We need the soft band that runs round a robot mower's hood and takes the first knock from trees and walls. Heights are from the underside of the hood's flange.

The flange is 3 mm thick and stands 248.5 mm from the centre at mid-side, with slightly bowed sides and corners of 76.5 mm radius. The hood's wall rises from it at 242, with a fillet of 1 mm at its foot. Sixty-four studs, 4 mm across, stand on the flange along a line at 245 and reach +7.5.

Below, a hard skirt begins at −22, where its rim stands 253.7 from the centre. Its sixteen lugs reach up to −11 behind the band, their outer faces at 249.5. Stay within 255 of the centre.

A side bump presses with about 420 N, and the band must not peel off. It lives in sun, rain and grass juice. Crews should be able to replace it without tools. 2,000 a year.

The band has to stretch over the flange and come off again by hand, so it is TPU, injection moulded in one closed ring. The same stretch lets the mould strip its inner bead off a plain core, without slides.

The wall is 4.7 mm, from 250 to 254.7 mm at the lower edge, which leaves 0.5 mm to the skirt's lugs. The top folds in over the flange to the hood's wall, and its outer edge is rounded so that it slides along a trunk.

The skirt's hard rim sets that thickness. It stands at 253.7 mm, so a wall of 3 mm would end 0.7 mm behind it, and a tree would meet the skirt first. At 254.7 mm the band stands 1 mm beyond the skirt and still within 255. Pressed back onto the lugs, it is still 0.5 mm proud. The price is a cooling time about two and a half times that of a 3 mm wall, which matters little at 2,000 a year.

Two things hold it. A bead hooks 0.8 mm under the flange all round, and 64 holes of 3.8 mm grip the 4 mm studs. The bead resists lifting; the studs stop the band from creeping round the hood when it scrapes along a wall. The studs end 0.5 mm above the band's top. The lower edge lies at −22, where the skirt begins, and carries the gate.

The model, in build123d:

```python
"""Bumper band. Heights run from the ground: the underside of the hood's flange is at z = 219."""

from math import degrees, radians, sqrt, tan
from build123d import *

WALL = 4.7  # at the band's lower edge
DRAFT = 0.75
HOOD_HALF, HOOD_CORNER, HOOD_BOW = 242, 70, 5000  # plan at the shell's foot: half width, corner radius, radius of the bowed sides
HOOD_FOOT = 219
FLANGE_HALF, FLANGE_TOP, FLANGE_ROOT_R = 248.5, 222, 1  # the shell's flange under the bumper band
STUD_HALF, STUD_D, STUDS = 245, 4, 64
BAND_TOP, SEAM_Z, BAND_HALF = 226, 197, 254.7  # the lower edge stands 1 beyond the skirt's hard rim
BAND_CATCH = 0.8  # a bead in the band hooks under the flange


def slope(angle):
    return tan(radians(angle))


def outline(*corners):
    """A polygon; a third number rounds that corner."""
    points = [c[:2] for c in corners]
    area = sum(a[0] * b[1] - a[1] * b[0] for a, b in zip(points, points[1:] + points[:1]))
    with BuildSketch() as sketch:
        Polygon(*(points if area > 0 else points[::-1]), align=None)
        for corner in corners:
            if len(corner) > 2:
                fillet(sketch.vertices().sort_by_distance((*corner[:2], 0))[0], corner[2])
    return sketch.face()


def pins(points, z0, z1, d, draft=0):
    """Round posts or holes, d across at z1 and widening by the draft towards z0."""
    height, planes = abs(z1 - z0), [Plane((x, y, z0), z_dir=(0, 0, z1 - z0)) for x, y in points]
    return [Solid.make_cone(d / 2 + height * slope(draft), d / 2, height, p) if draft else Solid.make_cylinder(d / 2, height, p) for p in planes]


def hood_plan(half):
    """The hood's outline, or one parallel to it."""
    side, corner = HOOD_BOW + half - HOOD_HALF, HOOD_CORNER + half - HOOD_HALF
    behind = side - half
    tip = (sqrt(2 * side**2 - behind**2) - behind) / 2
    with BuildSketch() as plan:
        with BuildLine():
            for x, y in ((1, 0), (0, 1), (-1, 0), (0, -1)):
                ThreePointArc((tip * (x + y), tip * (y - x)), (half * x, half * y), (tip * (x - y), tip * (y + x)))
        make_face()
        fillet(plan.vertices(), corner)
    return plan.face()


def hood_ring(*corners):
    """A profile of half widths and heights, run round the hood."""
    profile, arcs = outline(*[(c[0] - HOOD_HALF, *c[1:]) for c in corners]), []
    for edge in hood_plan(HOOD_HALF).edges():
        start = min((edge @ 0, edge @ 1), key=lambda p: p.cross(edge @ 0.5).Z < 0)
        out = (start - edge.arc_center).normalized()
        section = Plane(start, out, out.cross(Vector(0, 0, 1))) * profile
        arcs.append(Solid.revolve(section, degrees(edge.length / edge.radius), Axis(edge.arc_center, (0, 0, 1))))
    return arcs[0].fuse(*arcs[1:], tol=1e-4).solid()


def stud_points():
    side = hood_plan(STUD_HALF).outer_wire()
    start = side.param_at_point((0, STUD_HALF))
    return [tuple(side @ ((start + (k + 0.5) / STUDS) % 1))[:2] for k in range(STUDS)]


inner, catch = BAND_HALF - WALL, FLANGE_HALF - BAND_CATCH
bead = [(inner - 1.1, HOOD_FOOT - 0.15), (catch, HOOD_FOOT - 0.15), (catch + 0.05, HOOD_FOOT - 0.9), (inner - 0.6, HOOD_FOOT - 3.5)]
with BuildPart() as band:
    add(hood_ring((HOOD_HALF + 0.2, FLANGE_TOP, FLANGE_ROOT_R - 0.2), (inner - 1.2, FLANGE_TOP), *bead, (inner, SEAM_Z), (BAND_HALF, SEAM_Z), (BAND_HALF - 0.4, 214, 30), (BAND_HALF - 2.2, BAND_TOP, 4.2), (HOOD_HALF, BAND_TOP)))
    add(pins(stud_points(), FLANGE_TOP - 1, BAND_TOP + 1, STUD_D - 0.2, DRAFT), mode=Mode.SUBTRACT)

result = band.part
```
